Damp fertiliser bridges over a hopper's outlet. This part keeps it moving in the outlet's mouth, without grinding seed. 3,000 a year.

Datum: the axis of the drive shaft, which is also the outlet's.

- Drive: an 8 mm crank journal, 1.8 mm off the shaft's axis, at 300 to 1,200 rpm. The part runs free on it, in a flanged bush: 10 mm outside, 12 long, flange 15 mm.
- A washer and screw above the bush keep the part on.
- Outlet: round, 136 mm across. Granules fall through two windows between 23 and 66 mm from the axis.
- Seed must not be cracked or trapped.
- Contact with fertiliser all day, then washing.

The part runs free, so the granules hold it back: it shakes by the crank's 1.8 mm and only creeps round. At 1,200 rpm that is 0.0018 × 126 = 0.23 m/s, gentle enough for seed.

Three fingers reach 58 mm from the hub's axis and so sweep most of the windows. With the crank's throw they come to 60 mm, which leaves 8 mm to the outlet's wall, more than a grain. They taper from 10 to 6 mm in width, are 4.4 mm thick and have all edges rounded, so no edge can shear a seed.

The hub is 16 mm across and 11 mm high, 3 mm of wall round the pressed bush. It is as high as the bush's barrel, so the flange closes its lower end.

PA6-GF30 stands fertiliser and wear. The mould parts through the middle of the fingers, and the hub tapers by 1° to both sides.

CAD program (build123d, mm):

```python
"""Stirrer. Three rounded fingers, which crack no seed.

The origin is on the crank journal's axis, 1.8 mm off the drive shaft's, at the hub's lower end; z is up.
"""

import math
from build123d import *

def sin(degrees):
    return math.sin(math.radians(degrees))


def cos(degrees):
    return math.cos(math.radians(degrees))


def tan(degrees):
    return math.tan(math.radians(degrees))


def both_sides(half):
    """An outline that is symmetric about x, from its left half."""
    return list(half) + [(x, -y, *rest) for x, y, *rest in half[::-1] if y]


def peg(d, at, way, length, draft=0.6):
    """A boss or a cored hole, of that diameter where it starts; it widens from there."""
    return Solid.make_cone(d / 2, d / 2 + length * tan(draft), length, Plane(at, z_dir=way))


def bounded(faces):
    """The convex solid behind faces, each a point and its outward normal."""
    solid = Solid.make_box(4000, 4000, 4000, Plane((-2000, -2000, -2000)))
    for at, normal in faces:
        solid = solid.split(Plane(at, z_dir=normal), Keep.BOTTOM)
    return solid


def pebble(faces, radius, wall=0):
    """A convex solid with all its edges rounded; with a wall, the room inside it."""
    core = bounded([(Vector(at) - Vector(normal).normalized() * radius, normal) for at, normal in faces])
    return core.offset_3d(None, radius - wall, kind=Kind.ARC)


def flanks(points, z=0, lean=0, only=None, rise=0):
    """The faces that stand on an anticlockwise outline at height z + rise * x, leaning in by an angle as they go up."""
    faces = []
    for k, (a, b) in enumerate(zip(points, points[1:] + points[:1])):
        start, end = Vector(a[0], a[1], z + rise * a[0]), Vector(b[0], b[1], z + rise * b[0])
        inward = Vector(a[1] - b[1], b[0] - a[0]).normalized()
        if only is None or k in only:
            faces.append((start, (end - start).cross(inward * sin(lean) + Vector(0, 0, cos(lean)))))
    return faces


def lid_at(z):
    return [((0, 0, z), (0, 0, 1))]


def floor_at(z):
    return [((0, 0, z), (0, 0, -1))]


ABOVE, BELOW = (0, 0, 1), (0, 0, -1)
STIRRER_BUSH = (8, 10, 12, 15)
STIRRER_REACH = 58
STIRRER_H = STIRRER_BUSH[2] - 1

finger = pebble(flanks(both_sides([(STIRRER_REACH, 3), (2, 5)])) + floor_at(STIRRER_H / 2 - 2.2) + lid_at(STIRRER_H / 2 + 2.2), 1.8)
with BuildPart() as stirrer:
    add([peg(16, (0, 0, STIRRER_H / 2), way, STIRRER_H / 2, -1) for way in (ABOVE, BELOW)])
    add([Rot(0, 0, 120 * k) * finger for k in range(3)])
    Hole(STIRRER_BUSH[1] / 2)

result = stirrer.part
```
